Design the axle for a load roller in the fork of a pallet truck.

- The roller is 80 mm wide. It runs on two 6204 bearings (bore 20, width 14), flush with its ends, with a 1 mm shim outside each.
- Two rocker plates carry the axle. Each is 10 mm thick, with a 20 mm reamed hole. Their inner faces are 83 mm apart and their outer faces 103.
- Swinging arms pass 2 mm outside the plates. Only with the forks raised are the arms and the fork's sides clear of the axle's ends.
- Load: up to 6.5 kN across the axle when the pallet's load lies off centre, with knocks from floor joints.
- The axle must neither turn nor creep out, yet a worn roller must be changeable on the truck.
- Floor dust and some damp. 1200 a year.

With only 2 mm between the plates and the arms, there is no room for a head, nut or circlip outside. I make the axle a plain pin, 103 mm long and flush with both plates. A 4 mm cross hole in the middle of each plate's thickness takes a spring pin. The spring pins stop it turning and creeping. With the forks raised and propped, they are driven out and the axle slides free past the arms.

The diameter is 19.98 mm. The bearings' inner rings stand still on the axle, so they can be a sliding fit, and the roller changes without a press.

Each bearing passes on 3.25 kN at 13.5 mm from the middle of its plate. That is 44 N m, or 56 MPa in a 20 mm section. The cross holes lie at the supports, where there is hardly any bending. It is turned and cross-drilled from 42CrMo4, then ground for the bearings. Both ends have a 1 mm chamfer.

The part in OpenSCAD (millimetres):

```openscad
// Roller axle.

$fn = 96;

SIDES = [-1, 1];
ROLLER_W = 80;
ROLLER_PIN_D = 20;
PIN_CHAMFER = 1;
SIDE_PLAY = 0.5;
SPRING_PIN_D = 4;
ROCKER_IN = ROLLER_W / 2 + 1 + SIDE_PLAY;
ROCKER_T = 10;
ROCKER_OUT = ROCKER_IN + ROCKER_T;
AXLE_D = ROLLER_PIN_D - 0.02;  // g6: the bearings' inner rings stand still, and slide on

d = AXLE_D;
half = ROCKER_OUT;
plate = ROCKER_T;

// Round pin about the z axis, chamfered at both ends.
module chamfered_pin(d, half, c) {
    rotate_extrude()
        polygon([
            [0, -half],
            [d / 2 - c, -half],
            [d / 2, -half + c],
            [d / 2, half - c],
            [d / 2 - c, half],
            [0, half]
        ]);
}

difference() {
    chamfered_pin(d, half, PIN_CHAMFER);
    for (s = SIDES)
        translate([0, 0, s * (half - plate / 2)])
            rotate([90, 0, 0])
                cylinder(d = SPRING_PIN_D, h = 2 * d, center = true);
}
```
